The core of a ten-pole servo rotor is a 52 mm stack on a ground 34 mm shaft seat, which has one keyway 5 mm wide and 2.2 mm deep. Two rows of ten magnets are bonded round it. Each magnet is 21.2 mm wide, with parallel sides and an inner face of 36.5 mm radius, and needs a stop that sets its angle. To reduce cogging, the second row must stand 3° on from the first, preferably without a second tool. The stack has to run true on the shaft and pass 23.3 N m at peak. At 0.5 mm a sheet one motor takes 104, which makes 4.16 million a year.

M400-50A electrical steel, 0.5 mm thick, is blanked with bore, tab and outline in one stroke, so the magnets' seat is concentric with the shaft.

The disc is 73 mm across. Ten small ribs, 1.2 mm wide and 0.8 mm high, stand between the magnets with about 0.1 mm to each side. They locate the magnets while the adhesive sets.

The key tab is placed 1.5° off a pole. Half of the stack is turned over, which moves its poles 1.5° the other way and gives the 3° step from a single die.

The bore is 33.95 mm, so the stack presses on 0.05 mm tight and centres itself on the ground seat. The tab has 0.05 mm of play a side. If it carried all the torque, each sheet would take 23.3 / 0.016 / 104 = 14 N on about 0.7 mm², or 20 MPa.

CAD program (CadQuery, mm):

```python
"""Rotor lamination."""

import cadquery as cq

STAMPED_PLAY = 0.05
CORE_SEAT_D = 34
TAB_W = 5
TAB_R = 15
SHEET = 0.5
POLES = 10
STAGGER = 3
CORE_R = 36.5
POLE_RIB_W = 1.2
POLE_RIB_H = 0.8
CORE_TIGHT = 0.05


def rotor_lamination():
    """The key tab is half the stagger off a pole, so that the second half of the stack, turned over, stands 3 degrees on."""
    rib = (
        cq.Workplane("XY")
        .rect(2 * POLE_RIB_H, POLE_RIB_W)
        .extrude(SHEET)
        .edges("|Z")
        .fillet(0.3)
        .val()
    )
    ribs = (
        cq.Workplane("XY")
        .polarArray(CORE_R, 90 + STAGGER / 2 + 180 / POLES, 360, POLES)
        .eachpoint(lambda loc: rib.moved(loc))
    )
    tab = (
        cq.Workplane("XY")
        .center(0, TAB_R + 2)
        .rect(TAB_W - 2 * STAMPED_PLAY, 4)
        .extrude(SHEET)
        .edges("|Z")
        .fillet(0.4)
    )
    bore = cq.Workplane("XY").circle((CORE_SEAT_D - CORE_TIGHT) / 2).extrude(SHEET)
    return cq.Workplane("XY").circle(CORE_R).extrude(SHEET).union(ribs).cut(bore).union(tab)


result = rotor_lamination()
```
